An operator sets a wafer cassette down on a stage by hand. This guide catches its left rear corner. Datum: the stage's top, at the cassette's centre; rear and left count from there, in mm.

The cassette's mouth flange is 4 thick and ends 105 to the rear. Its lower edge is 13 up and 104 to the left; it widens to 114 left at 29 up, and to 117 at 35 up. Other guides locate the cassette exactly, so this one must leave it about 2 each way once seated. While the cassette is still 11 above its seat, it must already be within 9 of its place sideways.

The stage's flat top ends 122 left and 116 to the rear; that far out, it begins only 84 to the rear. It has an M3 thread, 6 deep, at 113 left, 92 to the rear, and a 3 mm dowel that stands 5 up at 113 left, 101.5 to the rear. A light beam rises at 104 left, 111 to the rear; stay 4 off it. Cassette and wafers weigh up to 3.5 kg. Cleanroom, no static charge. 60 a year.

The flange's own taper does most of the work: a wall beside it steers the cassette as it comes down. I mill the guide from acetal, in an antistatic grade, which slides well on the plastic cassette.

The block is 17 x 32 and 31 high, with its outer corner at the edge of the stage's flat top. A pad 8 thick puts its face 114 left. Low on the flange that leaves about 2. With the cassette 11 higher, the flange meets the pad's upper part when it is just under 9 off. The rear wall is 9 thick and so stands 2 behind the flange.

Both faces open out by 3 over the top 5.2. The inside is cut down to a sole 11 high, 2 under the flange. The sole holds one sunk M3 screw, and a dowel hole beneath stops the guide from turning.

The inner rear corner is cut off at a slant and passes the beam by 4.3.

The model, in FreeCAD:

```python
"""Left guide. The origin is its outer rear corner on the stage's top, 122 left and 116 to the rear of the brief's datum; x runs to the right and y to the rear. It is drawn right-handed, then mirrored."""

import math
import FreeCAD as App
import Part
from FreeCAD import Vector

UP = Vector(0, 0, 1)
CLEAR = {2: 2.4, 3: 3.4, 4: 4.5, 5: 5.5}
COUNTERBORE = {2: 4.3, 3: 6.2, 4: 7.6}
DOWEL_SLIP = 3.03
DOWEL_PILOT = 2.8
WAFER_Y = -121
CASSETTE_MOUTH = 105
STAGE_CHAMFER = 2
STAGE_REAR = -3
GUIDE_SOLE = 11
GUIDE_EDGE = 1
GUIDE_SUNK = 3.2
GUIDE_CORNER_R = 1.5
NEST_PLAY, SLOPE_W, SLOPE_ANGLE = 2, 3, 30
SLOPE_H = SLOPE_W / math.tan(math.radians(SLOPE_ANGLE))
CORNER_W, CORNER_L, CORNER_H, CORNER_WALL, CORNER_R = 17, 32, 31, 4.5, 3.2
CORNER_SCREW, CORNER_DOWEL, CORNER_PAD, CORNER_PAD_L = (-9, -24), (-9, -14.5), 8, 19.5
CORNER_BACK, CORNER_REAR_W = STAGE_REAR - STAGE_CHAMFER - WAFER_Y - CASSETTE_MOUTH - NEST_PLAY, 12


def rectangle(xs, ys, z, radius):
    """A level wire with round corners."""
    (x0, x1), (y0, y1), r = xs, ys, radius
    return Part.Wire([
        Part.makeLine(Vector(x0 + r, y0, z), Vector(x1 - r, y0, z)),
        Part.makeCircle(r, Vector(x1 - r, y0 + r, z), UP, 270, 360),
        Part.makeLine(Vector(x1, y0 + r, z), Vector(x1, y1 - r, z)),
        Part.makeCircle(r, Vector(x1 - r, y1 - r, z), UP, 0, 90),
        Part.makeLine(Vector(x1 - r, y1, z), Vector(x0 + r, y1, z)),
        Part.makeCircle(r, Vector(x0 + r, y1 - r, z), UP, 90, 180),
        Part.makeLine(Vector(x0, y1 - r, z), Vector(x0, y0 + r, z)),
        Part.makeCircle(r, Vector(x0 + r, y0 + r, z), UP, 180, 270),
    ])


def pocket(xs, ys, radius):
    return Part.Face(rectangle(xs, ys, GUIDE_SOLE, radius)).extrude(UP * CORNER_H)


def counterbore(spot, d, sunk, depth):
    """A screw's hole, down from the spot."""
    x, y, z = spot
    hole = Part.makeCylinder(CLEAR[d] / 2, depth, Vector(x, y, z - depth))
    return hole.fuse(Part.makeCylinder(COUNTERBORE[d] / 2, sunk, Vector(x, y, z - sunk)))


def ream(spot, d, depth, lead_in=0.3):
    """A blind dowel hole, up from the spot."""
    at = Vector(*spot)
    return Part.makeCylinder(d / 2, depth, at).multiFuse([
        Part.makeCone(d / 2 + lead_in, d / 2, lead_in, at),
        Part.makeCylinder(DOWEL_PILOT / 2, depth + 0.6, at),
    ])


def slope(xs, ys, radius, top):
    """The lead-in round the mouth of a room."""
    height = SLOPE_H + 1
    grow = height * math.tan(math.radians(SLOPE_ANGLE))
    low = rectangle(xs, ys, top - SLOPE_H, radius)
    high = rectangle((xs[0] - grow, xs[1] + grow), (ys[0] - grow, ys[1] + grow), top + 1, radius + grow)
    return Part.makeLoft([low, high], True, True)


def make_right_guide():
    """The cassette's mouth flange slides down into its corner, where a pad stands in to meet the flange's taper."""
    room = (-2 * CORNER_W, -CORNER_PAD), (-2 * CORNER_L, -CORNER_BACK)
    corners = [(0, 0), (-CORNER_REAR_W, 0), (-CORNER_W, -CORNER_W), (-CORNER_W, -CORNER_L), (0, -CORNER_L)]
    outline = Part.makePolygon([Vector(x, y, 0) for x, y in corners + corners[:1]])
    part = Part.Face(outline).extrude(UP * CORNER_H)
    uprights = [e for e in part.Edges if abs(e.CenterOfMass.z - CORNER_H / 2) < 0.01]
    part = part.makeFillet(GUIDE_CORNER_R, uprights)
    part = part.makeChamfer(GUIDE_EDGE, [e for e in part.Edges if e.CenterOfMass.z > CORNER_H - 0.01])
    part = part.cut(pocket(*room, CORNER_R))  # round inside corners
    part = part.cut(pocket((-2 * CORNER_W, -CORNER_WALL), (-2 * CORNER_L, -CORNER_PAD_L), CORNER_R))
    part = part.cut(slope(*room, CORNER_R, CORNER_H))
    part = part.cut(counterbore((*CORNER_SCREW, GUIDE_SOLE), 3, GUIDE_SUNK, GUIDE_SOLE))
    part = part.cut(ream((*CORNER_DOWEL, 0), DOWEL_SLIP, 6))
    return part.removeSplitter()


result = make_right_guide().mirror(Vector(0, 0, 0), Vector(1, 0, 0))
Part.show(result)
```
